A 6 kg camera head turns endlessly under an inspection robot, and this fixed base hangs it from a sheet-metal box. Take the face against the box as datum. The box has M6 bolts on 116 × 92 mm. A fixed hollow spindle comes up from below: its 50 mm flange seats 7 mm under the datum, with a 30 mm spigot and four M4 threads on a 41 mm circle. A slip ring, 22 mm across, drops in from above with two M3 screws on a 38 mm circle. Round the spindle a 60 mm hub turns, up to 13 mm under the datum, sealed by a 60 × 80 × 8 lip seal. Turning parts leave 32 mm of depth in all, and a 71 mm radius below the first 14 mm. Torque reaches 5 N m. Splashing water; 200 a year.

Two hundred thick, ribbed blocks a year suit a sand casting in A356: the pattern is cheap, and only the top face, the seats and the holes need cutting. It is cast flange down and solid in the middle, so the riser stands where the bore is cut away later.

The flange is 132 × 114 × 5 mm. Below it a 103 mm square body with 14 mm corners brings the depth to 27 mm. Its corners reach a radius of 67 mm, inside the 71 allowed. Ten tapered gussets brace body to flange, and 2 degrees of draft on the body let the pattern out.

A 7 mm roof carries the spindle, with countersunk holes from above that leave the top flat. Under it a 66 mm bore clears the turning hub by 3 mm all round. The 80 mm seal seat and the 30 mm spindle bore are cut in one set-up, because the seal's lip has to run true to the spindle. About 7 mm of wall remains round the seal at its thinnest, where the lower edge is rounded.

The part in build123d (millimetres):

```python
"""Pan base."""

import functools
import math
from build123d import *

BASE_TOP = 120  # height of the face against the box; this and SPINDLE_TOP, the seat of the spindle's flange, count from the axis on which the camera head tilts
CLEAR = {2.5: 2.9, 3: 3.4, 4: 4.5, 5: 5.5, 6: 6.6, 10: 10.5}  # clearance holes, ISO 273
SINK = 2.24  # countersink over thread size, ISO 10642
BASE_W, BASE_L, BASE_FLANGE, BASE_BOLTS, BASE_BODY, BASE_H, BASE_R, BASE_DRAFT, RIB_X, RIB_OUT = 132, 114, 5, (116, 92), 103, 27, 14, 2, 27, 4.5
SPINDLE_D = 30
SPINDLE_TOP = 113
SPINDLE_PCD = 41
PAN_SEAL = (60, 80, 8)
RING_PCD = 38
Z = Vector(0, 0, 1)
UNDER = (Align.CENTER, Align.CENTER, Align.MAX)
CUT = Mode.SUBTRACT


def frame(origin, way, across=None):
    return Plane(origin, x_dir=across, z_dir=way).location


def facing(way, points):
    return [frame(p, way) for p in points]


def level(spots, z):
    return [(x, y, z) for x, y in spots]


def circle(d, count, start=45, about=(0, 0)):
    turns = [math.radians(start + 360 * k / count) for k in range(count)]
    return [(about[0] + d / 2 * math.cos(t), about[1] + d / 2 * math.sin(t)) for t in turns]


def grid(length, width, about=(0, 0)):
    return [(about[0] + a * length / 2, about[1] + b * width / 2) for a in (-1, 1) for b in (-1, 1)]


def drill(way, points, d, depth, sink=0, recess=None):
    """Holes in a face that looks along way, with a countersink or lead-in of diameter sink, or a counterbore (d, depth)."""
    with Locations(*facing(way, points)):
        Cylinder(d / 2, depth, align=UNDER, mode=CUT)
        if sink:
            Cone(d / 2, sink / 2, (sink - d) / 2, align=UNDER, mode=CUT)
        if recess:
            Cylinder(recess[0] / 2, recess[1], align=UNDER, mode=CUT)


def countersink(way, points, thread, depth):
    drill(way, points, CLEAR[thread], depth, sink=SINK * thread)


BASE_BOLT_AT = grid(*BASE_BOLTS)
BASE_ROOF = BASE_TOP - SPINDLE_TOP


@functools.cache
def base_casting():
    """The pan base as cast; z = 0 is the face that is bolted to the box."""
    high = BASE_H - BASE_FLANGE
    with BuildPart() as base:
        with BuildSketch():
            RectangleRounded(BASE_W, BASE_L, 8)
        extrude(amount=-BASE_FLANGE, taper=1.2)
        with BuildSketch(Plane.XY.offset(-BASE_FLANGE)):
            RectangleRounded(BASE_BODY, BASE_BODY, BASE_R)
        extrude(amount=-high, taper=BASE_DRAFT)
        fillet(base.edges().group_by(Axis.Z)[0], 3)
        fillet([e for e in base.edges().filter_by_position(Axis.Z, -BASE_FLANGE - 0.01, -BASE_FLANGE + 0.01) if max(abs(e.center().X), abs(e.center().Y)) < BASE_BODY / 2 + 0.1], 2)
        for turn in range(4):  # gussets: two on each side, and a broad one in the middle of front and back
            for x, root, down in [(-RIB_X, 7, 0.85), (RIB_X, 7, 0.85)] + [(0, 18, 0.8)] * (turn % 2 == 0):
                for z, wide, far in ((-BASE_FLANGE, root, RIB_OUT), (-BASE_FLANGE - down * high, 3.5, -1.5)):
                    with BuildSketch(Plane.XY.offset(z).rotated((0, 0, 90 * turn))):
                        with Locations((x, BASE_BODY / 2 + far)):
                            RectangleRounded(wide, 8 + far, 1.5, align=(Align.CENTER, Align.MAX))
                loft(ruled=True)
    return base.part


with BuildPart() as base:
    add(base_casting())
    drill(-Z, [(0, 0, -BASE_H)], 66, BASE_H - BASE_ROOF, recess=PAN_SEAL[1:])
    drill(-Z, [(0, 0, -BASE_H)], PAN_SEAL[1], 1, sink=PAN_SEAL[1] + 1)
    drill(Z, [(0, 0, 0)], SPINDLE_D, BASE_ROOF)  # H7
    drill(Z, level(BASE_BOLT_AT, 0), CLEAR[6], BASE_FLANGE)
    countersink(Z, level(circle(SPINDLE_PCD, 4), 0), 4, BASE_ROOF)
    drill(Z, level(circle(RING_PCD, 2, 0), 0), 3, BASE_ROOF)  # M3

result = base.part
```
